A spin-on can takes the last oil mist out of a compressor's air. This part holds the can on its aluminium head and leads clean air and caught oil down by separate ways. Heights count from the face on which the can's gasket lies.

- **Head:** a 34 mm wide seat at −3 mm, then an M22 × 1.5 thread. Below it, a 20.5 mm chamber ends at −19 mm, and a 12 mm reamed air bore goes on to −25 mm. A 3 mm oil port opens into the chamber's side at −16 mm.
- **Can:** M22 × 1.5 from 1.5 to 14 mm. Oil gathers at the bottom of the 26 mm space above that thread. The gasket is 71 mm across.
- **Can change:** the part stays in the head when the can is unscrewed.
- **Load:** 12 bar inside the can, up to 110 °C.
- **Quantity:** 1,500 a year.

An air pipe and two threads on one axis make this a turned part. It is cut from 27 mm hexagon bar in free-cutting steel, then zinc plated. The hexagon remains as a 4 mm collar, by which the spigot is tightened hard into the head. The collar ends at 1 mm, 0.5 mm below the can's base, so the can closes on its gasket.

Air leaves by a stand pipe of 9.5 mm bore. Its mouth is at 28 mm, 12 mm above the end of the thread where the oil gathers. Its foot, 11.95 mm in diameter, reaches 5 mm into the 12 mm bore and keeps the air apart from the oil chamber.

The oil takes a 3 mm way beside the pipe, drilled from both ends. The lower thread stops at −14 mm and leaves the oil port open.

The can pulls with 1.2 × π/4 × 71² = 4.75 kN. In the thread relief, less both ways, 227 mm² remain: 21 MPa.

The part in build123d (millimetres):

```python
"""Separator spigot."""

import math
from collections import namedtuple
from build123d import *

Z = Vector(0, 0, 1)
HERE, CUT = Location(), Mode.SUBTRACT


def at(point, way=Z, x=None):
    """A place whose z axis points along way."""
    return Plane(point, x_dir=x, z_dir=way).location


def under(spot, depth=0):
    return [at((*spot, -depth), -Z)]


M22 = (22, 1.5)
POINT, CENTRE_POINT = (math.tan(math.radians(angle)) / 2 for angle in (20, 60))  # heights of a 140 degree drill point and a 60 degree centre, in diameters
RELIEF_W = 3
RELIEF_UNDER = 2.3
HEX_BEVEL = (0.48, 0.6, 0.07)  # inner radius, outer radius and drop, in widths across flats
SAND_STOCK = 2.5
Step = namedtuple("Step", "tool d depth pitch", defaults=(0, 0))  # one tool's share of a drilling; a drilling is its seats, then its steps


def drill(d, depth):
    return Step("drill", d, depth)


PAD_TOP = 68
SPIGOT_SEAT = 65
SPIGOT_IN, SPIGOT_OUT, SPIGOT_AF, COLLAR_ZS, DRY_D = 14, 16, 27, (SPIGOT_SEAT - PAD_TOP, 1), 12
STAND_PIPE_ZS, SPIGOT_BORE, SCAVENGE_AT = (-SPIGOT_IN - 10, SPIGOT_OUT + 12), 9.5, (-7.7, 0)
SCAVENGE_WAY = {"scavenge way": ([Pos(*SCAVENGE_AT, SPIGOT_OUT), *under(SCAVENGE_AT, SPIGOT_IN)], drill(3, SPIGOT_OUT))}


def outline(plane, *corners):
    """A polygon; a third number on a corner is its radius."""
    with BuildSketch(plane) as sketch:
        Polygon(*(corner[:2] for corner in corners), align=None)
        for corner in corners:
            if len(corner) > 2:
                fillet(sketch.vertices().sort_by_distance((*corner[:2], 0))[0], corner[2])
    return sketch.sketch


def turned(*corners, place=HERE, mode=Mode.ADD):
    """A section of (radius, z) revolved about the z axis of place."""
    axis = Plane(place)
    revolve(outline(Plane(place * Plane.XZ.location), *corners), Axis(axis.origin, axis.z_dir), mode=mode)


def stepped(start, *steps, place=HERE, mode=Mode.ADD):
    """A shaft or bore from z = start; each step is (diameter, the z where it ends)."""
    corners = [(0, start)]
    for d, end in steps:
        corners += [(d / 2, corners[-1][1]), (d / 2, end)]
    turned(*corners, (0, steps[-1][1]), place=place, mode=mode)


def hexagon(af, z0, z1, place=HERE, mode=Mode.ADD, bevel=True):
    """A hexagon with a corner on x; its corners are bevelled at 30 degrees."""
    with BuildPart() as bar:
        with BuildSketch(Plane.XY.offset(z0)):
            RegularPolygon(af / 2, 6, major_radius=False)
        extrude(amount=z1 - z0)
        if bevel:
            flat, out, drop = (af * share for share in HEX_BEVEL)
            turned((0, z0), (flat, z0), (out, z0 + drop), (out, z1 - drop), (flat, z1), (0, z1), mode=Mode.INTERSECT)
    add(place * bar.part, mode=mode)


def drillings(table):
    cutters = []
    for seats, *steps in table.values():
        with BuildPart() as cutter:
            for tool, d, depth, _ in steps:
                tip = d * {"drill": POINT, "countersink": 0.5, "centre": CENTRE_POINT}.get(tool, 0)
                turned((0, SAND_STOCK), (d / 2, SAND_STOCK), (d / 2, -depth), (0, -depth - tip))
        cutters += [seat * cutter.part for seat in seats]
    add(cutters, mode=CUT)


def chamfers(size, *rims):
    """On the circular edges (diameter, z) about the z axis."""
    circles = edges().filter_by(GeomType.CIRCLE)
    chamfer([rim for rim in circles for d, z in rims if abs(rim.radius - d / 2) + (rim.arc_center - Z * z).length < 0.001], size)


def spigot(size):
    low, high = COLLAR_ZS
    stepped(-SPIGOT_IN, (size[0], low - RELIEF_W), (size[0] - RELIEF_UNDER, high + RELIEF_W), (size[0], SPIGOT_OUT))
    chamfers(1, (size[0], -SPIGOT_IN), (size[0], SPIGOT_OUT))
    hexagon(SPIGOT_AF, low, high, bevel=False)


(foot, top), d = STAND_PIPE_ZS, DRY_D - 0.05
with BuildPart() as part:
    spigot(M22)
    stepped(foot, (d, top))
    chamfers(0.5, (d, foot), (d, top))
    stepped(foot, (SPIGOT_BORE, top), mode=CUT)
    drillings(SCAVENGE_WAY)

result = part.part
```
